Dry nitrogen has to reach all six levels of a storage cabinet evenly. Design the upright pipe at the back wall that spreads it; 200 a year.

Datum: the pipe's top end, measuring down.

- Gas enters at the top from a push-in elbow for 1/2 inch (12.7 mm) tube. A push-in stop closes the bottom. Each grips 22 mm of plain, round tube. Three wall brackets hold the pipe at 259, 818 and 1377 mm.
- Shelf tops are at 239, 519, 798, 1077 and 1357 mm, the cabinet floor at 1655 mm. Shelves are 20 mm thick. Each level needs its own outlet toward the front.
- Flow: up to 20 L/min in all, at a few hundred pascals.
- The bottom stop adds 4 mm below the pipe and must stay clear of the floor.

Goods include bare optics, so no oil, paint or loose particles.

The fittings ask for a 12.7 mm round tube, and bare optics rule out anything painted. Stock 304 tube with a 0.9 mm wall meets both. Sawing and drilling leave burrs, swarf and oil, which the gas would carry onto the optics. So the ends are deburred inside and out, which also spares the fittings' O-rings, an abrasive nylon brush is drawn through the bore to clear the burrs behind the jets, and the pipe is then degreased, rinsed and blown dry with clean gas.

Even flow depends on the holes being the bottleneck. Six 2 mm jets have 18.8 mm² together, while the 10.9 mm bore has 93 mm², five times as much. Gas in the bore is therefore slow, and the pressure behind the first and last jet is nearly the same. At 20 L/min each jet blows 3.3 L/min at about 18 m/s.

The jets start 100 mm from the top and follow every 279.4 mm, the spacing of the shelves. That puts each about 139 mm above its shelf, and the last 158 mm above the floor. They go through the front wall of the tube only.

At 1600 mm long, the pipe ends 55 mm above the floor, with room for the stop. The top jet is well clear of the 22 mm that the elbow grips.

The model, in CadQuery:

```python
"""Distributor."""

import cadquery as cq

SLOT_PITCH = 25.4
PIPE_D = 12.7
PIPE_WALL = 0.9
PIPE_L = 1600
JET_D = 2
JETS = [-100 - 11 * SLOT_PITCH * i for i in range(6)]  # one for each compartment

pipe = (
    cq.Workplane("XY")
    .circle(PIPE_D / 2)
    .circle(PIPE_D / 2 - PIPE_WALL)
    .extrude(-PIPE_L)
)
jets = (
    cq.Workplane("XZ")
    .pushPoints([(0, z) for z in JETS])
    .circle(JET_D / 2)
    .extrude(PIPE_D)
)

result = pipe.cut(jets)
```
